Four hydraulic hoses leave a machine's sheet-metal cabinet at each end. They jerk when a valve switches, and would chafe on one another and on the cabinet. One part at each exit has to hold them apart.

- Hoses: rubber-covered, 14 mm outside diameter, running parallel to the back wall.
- Their centres lie 62 and 84 mm from the wall's inner face, in two levels 18 mm apart.
- Hoses come with their fittings crimped on, so they can't be threaded through closed holes.
- The wall is 2 mm steel, with two 5.5 mm holes 13 mm apart, one above the other and centred between the two levels. M5 × 16 screws enter from outside.
- Along the hoses, 30 mm is free.
- Expect an oil film and some warmth.

Quantity: 200 a year.

The hoses must go in sideways, so the holes have to be open. I use a bar 26 mm high with 14 mm holes centred 9 mm above and below its middle. Each hole breaks through the edge and leaves a mouth. With sharp edges the mouth would be about 11.5 mm wide, and its acute lips would cut into a hose that jerks. So all edges except those at the wall are rounded to 0.5 mm. That widens each mouth to about 12.3 mm, still 1.7 mm less than the hose. The rubber gives as the hose is pressed in, and then it is held.

Acetal is smooth against the rubber, resists oil and takes a thread. At 200 a year it is milled from 15 mm plate; a mould isn't worthwhile for so simple a shape.

The bar reaches 96 mm from the wall, which leaves 5 mm beyond the outer pair of hoses. There is 8 mm between the pairs and 4 mm between the levels. Those 4 mm are all that is left of the bar there: a push of about 120 N on one outer hose, 22 mm beyond the inner neck, brings 4 × 15 mm of acetal to its yield point of some 65 MPa. So an upper and a lower hose are pressed in together, one against the other. Two M5 threads, 16 mm deep, are tapped into the foot; the screws use 14 mm of them after passing the wall.

CAD program (FreeCAD, mm):

```python
"""Hose comb. Four hoses snap into it where they leave the cabinet.

The hoses run along x. The wall's inner face lies at y = 252, and the comb reaches from it toward smaller y; z = 0 is midway between the two levels.
"""

import FreeCAD as App
import Part
from FreeCAD import Vector

SIDES = (-1, 1)
RIGHT = Vector(1, 0, 0)
FRONT = Vector(0, -1, 0)
PITCH = {4: 0.7, 5: 0.8, 6: 1, 8: 1.25, 10: 1.5, 12: 1.75, 16: 2}
HOSE_D = 14
CAB_REAR = 254
SHEET = 2
COMB_T = 15
COMB_H = 26
COMB_YS = (168, 190)
COMB_PITCH = 18
COMB_SCREW_ZS = (-6.5, 6.5)
COMB_NOSE = COMB_YS[0] - 12
COMB_ROUND = 0.5


def tap(places, along, d, depth):
    """Blind threads from the places; the core hole runs two pitches further."""
    pitch = PITCH[d]
    core_d, core_depth = round(d - pitch, 1), depth + 2 * pitch
    tools = []
    for place in places:
        tools.append(Part.makeCylinder(d / 2, depth, place, along))
        tools.append(Part.makeCylinder(core_d / 2, core_depth, place, along))
        tools.append(Part.makeCone(core_d / 2, 0, 0.3 * core_d, place + along * core_depth, along))
    return tools


half, wall = COMB_H / 2, CAB_REAR - SHEET
comb = Part.makeBox(COMB_T, wall - COMB_NOSE, COMB_H, Vector(-COMB_T / 2, COMB_NOSE, -half))
nose_edges = [e for e in comb.Edges
              if abs(e.CenterOfMass.y - COMB_NOSE) < 1e-6 and abs(e.Length - COMB_T) < 1e-6]
comb = comb.makeFillet(3, nose_edges)

hoses = [Part.makeCylinder(HOSE_D / 2, COMB_T, Vector(-COMB_T / 2, y, s * COMB_PITCH / 2), RIGHT)
         for y in COMB_YS for s in SIDES]
comb = comb.cut(hoses)

# Sharp edges would cut into the hoses; only those at the wall stay sharp.
side_edges = [e for e in comb.Edges
              if abs(abs(e.CenterOfMass.x) - COMB_T / 2) < 1e-6 and e.CenterOfMass.y < wall - 1e-6]
mouth_edges = [e for e in comb.Edges
               if abs(e.CenterOfMass.x) < 1e-6 and abs(abs(e.CenterOfMass.z) - half) < 1e-6
               and any(abs(e.CenterOfMass.y - y) < HOSE_D / 2 for y in COMB_YS)]
comb = comb.makeFillet(COMB_ROUND, side_edges + mouth_edges)

screws = tap([Vector(0, wall, z) for z in COMB_SCREW_ZS], FRONT, 5, 16)

result = comb.cut(screws)
Part.show(result)
```
